The instrument hood of a chemical console is a formed plastic shell, 4 mm thick. Six pillars hold its top down and keep it from sagging.

- Datum: the upper face of the console's top deck, which is polypropylene, 12 thick, with a 14.2 mm through hole for each pillar.
- The underside of the hood's top is 179 above the datum.
- An M4 × 16 button-head screw comes down through the hood into each pillar. The hood is taken off for service.
- Someone may press on the hood with 300 N right over one pillar. The hood keeps the pillar's head from moving sideways.
- Slight acid fumes.
- Needed: 120 a year.

A plain 14 mm polypropylene rod fits the hole with 0.2 play and welds to the deck. It is 191 long: 12 through the deck and 179 up to the hood, so the hood lies on its end face when the screw is tight.

With a modulus of about 1300 MPa, a rod this thick and 179 long buckles near 750 N even if both ends could tilt. That is 2.5 times the 300 N, and the welded foot adds to it.

The screw passes 4 mm of hood and enters 12 mm, three times its diameter, which suits a thread in soft plastic. The thread is 14 deep and its core hole 16, so the screw can't bottom before it clamps.

Extruded rod comes a few tenths over its nominal size and may not enter the hole, so the 12 mm that go through the deck are turned to 14. Otherwise the rod is only cut, faced to length and tapped at one end.

CAD program (build123d, mm):

```python
"""Hood pillar."""

import math
from build123d import *

M4 = (4, 0.7)
WALL = 12
HOOD_H = 183
HOOD_T = 4
PILLAR_D, PILLAR_H, PILLAR_THREAD = 14, HOOD_H - HOOD_T, 14
UP, DOWN = (Align.CENTER, Align.CENTER, Align.MIN), (Align.CENTER, Align.CENTER, Align.MAX)


def drill(face, places, d, depth=WALL):
    with Locations(*[face * Pos(*place) for place in places]):
        Cylinder(d / 2, depth, align=DOWN, mode=Mode.SUBTRACT)


def core(thread):
    """The stock drill for a thread's core hole."""
    d = thread[0] - thread[1]
    return round(d, 1) if d < 13 else round(2 * d) / 2


def tap(face, places, thread, depth):
    """Blind threads, with the core hole two pitches deeper or a little more."""
    drill(face, places, thread[0], depth)
    drill(face, places, core(thread), depth + math.ceil(2 * thread[1]))


def barrel(d, z0, z1, at=Location(), mode=Mode.ADD):
    with Locations(at * Pos(0, 0, z0)):
        Cylinder(d / 2, z1 - z0, align=UP, mode=mode)


with BuildPart() as part:
    barrel(PILLAR_D, -WALL, PILLAR_H)
    tap(Pos(0, 0, PILLAR_H), [(0, 0)], M4, PILLAR_THREAD)

result = part.part
```
